- Turns with a robot's arm and meets a buffer at each end of the shoulder's 142° travel.
- Datum: the shoulder axis and the reducer's output face; plus is toward the arm.
- It is clamped between that face and the arm hub's face at +6 mm by seven M6 screws on a 50 mm circle, 45° apart. A 6 mm dowel takes the eighth place, in line with the arm; it must be tight here and slides in both neighbours.
- Reducer: centring recess 31.5 mm wide, 6 mm deep; turning boss 63 mm across. Hub: pilot of 24.96 mm, reaching back to +2 mm.
- Pocket: radius 58.5 mm, from -3 to +7 mm.
- Buffers: radius 35 to 58 mm, their faces 172° apart. Contact is opposite the arm.
- Load: 250 N m at a stop.
- 600 a year.

A stop hit of 250 N m, acting at about 46 mm radius, puts 5.4 kN on the finger. That calls for a strong alloy: 7075-T6, milled from plate.

- The finger is 30° wide, which turns 172° between the buffers into 142° of travel. Its tip is at radius 57 mm, 1.5 mm inside the pocket.
- At its root, radius 33 mm, it is 17 mm wide and 6 mm thick. 5.4 kN × 13 mm / 289 mm³ = 243 MPa, about half the yield strength. Fillets of 4 mm widen the root.
- Farther out it is 8 mm thick for more contact, with 1 mm free on both sides.
- The clamped disc is 6 mm thick. A 31.46 mm spigot centres it in the reducer, and a 25 mm bore takes the hub's pilot.
- The dowel hole is 5.97 mm for a press fit; the screw holes are 6.6 mm.

The model, in CadQuery:

```python
"""Stop lever. Clamped between hub and reducer, its finger away from the arm; z runs along the shoulder axis, from the arm toward the reducer, whose output face lies at z = 59"""

import math
import cadquery as cq

CLEAR = {3: 3.4, 4: 4.5, 5: 5.5, 6: 6.6}
LEAD = 0.5  # lead-in chamfer
SLIP = 0.04
DOWEL_PRESS = 0.03
REDUCER = dict(boss=63, centre=31.5, circle=50, bolt=6, bolts=8)
OUTPUT_Y = 59
LEVER_T, LEVER_REACH, FINGER_T, FINGER_ANGLE, FINGER_START = 6, 57, 8, 30, 33
HUB_FACE, HUB_PILOT_D, HUB_PILOT = OUTPUT_Y - LEVER_T, 25, 4
LEVER_DOWEL_D = REDUCER["bolt"] - DOWEL_PRESS


def polar(radius, angle):
    return radius * math.cos(math.radians(angle)), radius * math.sin(math.radians(angle))


spigot, end = (REDUCER["centre"] - SLIP) / 2, OUTPUT_Y + HUB_PILOT
boss = REDUCER["boss"] / 2
first, last = 180 - FINGER_ANGLE / 2, 180 + FINGER_ANGLE / 2

lever = (
    cq.Workplane("XY", origin=(0, 0, HUB_FACE))
    .moveTo(*polar(boss, first))
    .lineTo(*polar(LEVER_REACH, first))
    .threePointArc((-LEVER_REACH, 0), polar(LEVER_REACH, last))
    .lineTo(*polar(boss, last))
    .threePointArc((boss, 0), polar(boss, first))
    .close()
    .extrude(FINGER_T)
)
lever = lever.edges("|Z").filter(lambda e: e.Center().x < -FINGER_START).fillet(1)
lever = lever.edges("|Z").filter(lambda e: e.Center().x > -FINGER_START).fillet(4)
lever = lever.cut(cq.Workplane("XY", origin=(0, 0, OUTPUT_Y)).circle(FINGER_START).extrude(HUB_PILOT))

pilot = (
    cq.Workplane("XZ")
    .polyline([(0, OUTPUT_Y), (spigot, OUTPUT_Y), (spigot, end - LEAD), (spigot - LEAD, end), (0, end)])
    .close()
    .revolve(360, (0, 0), (0, 1))
)
bore = (
    cq.Workplane("XZ")
    .polyline([
        (0, HUB_FACE),
        (HUB_PILOT_D / 2 + LEAD, HUB_FACE),
        (HUB_PILOT_D / 2, HUB_FACE + LEAD),
        (HUB_PILOT_D / 2, end),
        (0, end),
    ])
    .close()
    .revolve(360, (0, 0), (0, 1))
)

# the first place on the bolt circle takes the dowel
pitch = 360 / REDUCER["bolts"]
hub_bolts = (
    cq.Workplane("XY", origin=(0, 0, HUB_FACE))
    .polarArray(REDUCER["circle"] / 2, pitch, 360 - 2 * pitch, REDUCER["bolts"] - 1)
    .circle(CLEAR[6] / 2)
    .extrude(LEVER_T)
)
hub_dowel = (
    cq.Workplane("XY", origin=(REDUCER["circle"] / 2, 0, HUB_FACE))
    .circle(LEVER_DOWEL_D / 2)
    .extrude(LEVER_T)
)

result = lever.union(pilot).cut(bore).cut(hub_bolts).cut(hub_dowel)
```
